- Pivot pin for a two-wheel rocker on an overhead trolley; the rocker tips about 0.5° each way so that both wheels bear alike.
- Datum: the rocker's inner face, outward positive.
- Rocker: plate from 0 to +15 mm with a 30.2 mm hole. The pin turns with it.
- Bearings: two lined collar bushes, bore 30 mm, each 16 mm long, at the ends of a stack from 0 to -48 mm over their flanges.
- The wheels turn across the pin's outer end; their inner faces run at +20 mm.
- Load: up to 6.2 kN across the axis, acting at +36 mm.
- The pin must stay in the bushes without pinching them.
- Indoors, dusty. Four per trolley, 240 a year.

The load hangs outside the bushes, so bending decides. From the wheels to the middle of the outer bush is 44 mm: 6.2 kN x 44 mm = 273 N m, which a 30 mm pin takes at about 103 MPa. S355 is ample, and it welds to the rocker.

It is turned from bar. The journal is 29.96 mm, to run in the bushes, and passes on through the rocker. A 38 mm head, only 3 mm thick, seats on the rocker's outer face and leaves 2 mm to the wheels.

At the inner end the journal stops at a shoulder 48.3 mm from the datum, and a 31 mm length follows: a groove 4 mm wide and 16.4 mm in diameter, then 27 mm threaded M20. The nut draws up hard on that shoulder through its washer. The bushes' stack is 48 mm, so 0.3 mm of float then remains, however tight the nut. The thread runs out in the groove, and the nut needs that: the washer is 3 mm thick, but an M20 thread cut up to a shoulder is full only from about 5 mm, so without the groove the nut would jam 1 mm or more short and the float would grow by as much. The stud is zinc-plated after welding.

The model, in build123d:

```python
"""Bogie stud."""

from build123d import *

ROCKER_T = 15
BOGIE_BUSH = (30, 34, 16, 42, 2)
BOGIE_BOSS_LENGTH = 44
BOGIE_JOURNAL = BOGIE_BOSS_LENGTH + 2 * BOGIE_BUSH[4] + 0.3
BOGIE_UNDERCUT = (16.4, 4)  # diameter and width: the thread runs out here, so that the nut draws up on the shoulder


def outline(*points):
    """A face through corners (x, y), or (x, y, radius) where they are rounded."""
    if sum(a[0] * b[1] - a[1] * b[0] for a, b in zip(points, points[1:] + points[:1])) < 0:
        points = points[::-1]
    face = Face(Wire.make_polygon([p[:2] for p in points]))
    for x, y, radius in (p for p in points if len(p) == 3):
        face = face.fillet_2d(radius, [face.vertices().sort_by_distance((x, y, 0))[0]])
    return face


def stepped(outside, inside=0, edge=0.5, z=0):
    """Half the section of a turned piece, from steps (diameter, length) along z; every outer corner has a lead-in chamfer."""
    def line(steps):
        ends = [z + sum(s[1] for s in steps[:k]) for k in range(len(steps) + 1)]
        return [Vector(d / 2, ends[k + i]) for k, (d, _) in enumerate(steps) for i in (0, 1)]

    loop = line(outside) + line(inside if isinstance(inside, list) else [(inside, sum(s[1] for s in outside))])[::-1]
    points = []
    for a, p, b in zip(loop[-1:] + loop, loop, loop[1:] + loop[:1]):
        if edge and p.X and (p - a).cross(b - p).Z > 0 and min((p - a).length, (b - p).length) > 2 * edge:
            points += [p + (a - p).normalized() * edge, p + (b - p).normalized() * edge]
        else:
            points.append(p)
    return Plane.XZ * outline(*[(p.X, p.Y) for p in points])


with BuildPart() as part:
    revolve(stepped([(20, 31 - BOGIE_UNDERCUT[1]), BOGIE_UNDERCUT, (BOGIE_BUSH[0] - 0.04, BOGIE_JOURNAL + ROCKER_T), (38, 3)], z=-BOGIE_JOURNAL - 31), Axis.Z)

result = part.part
```
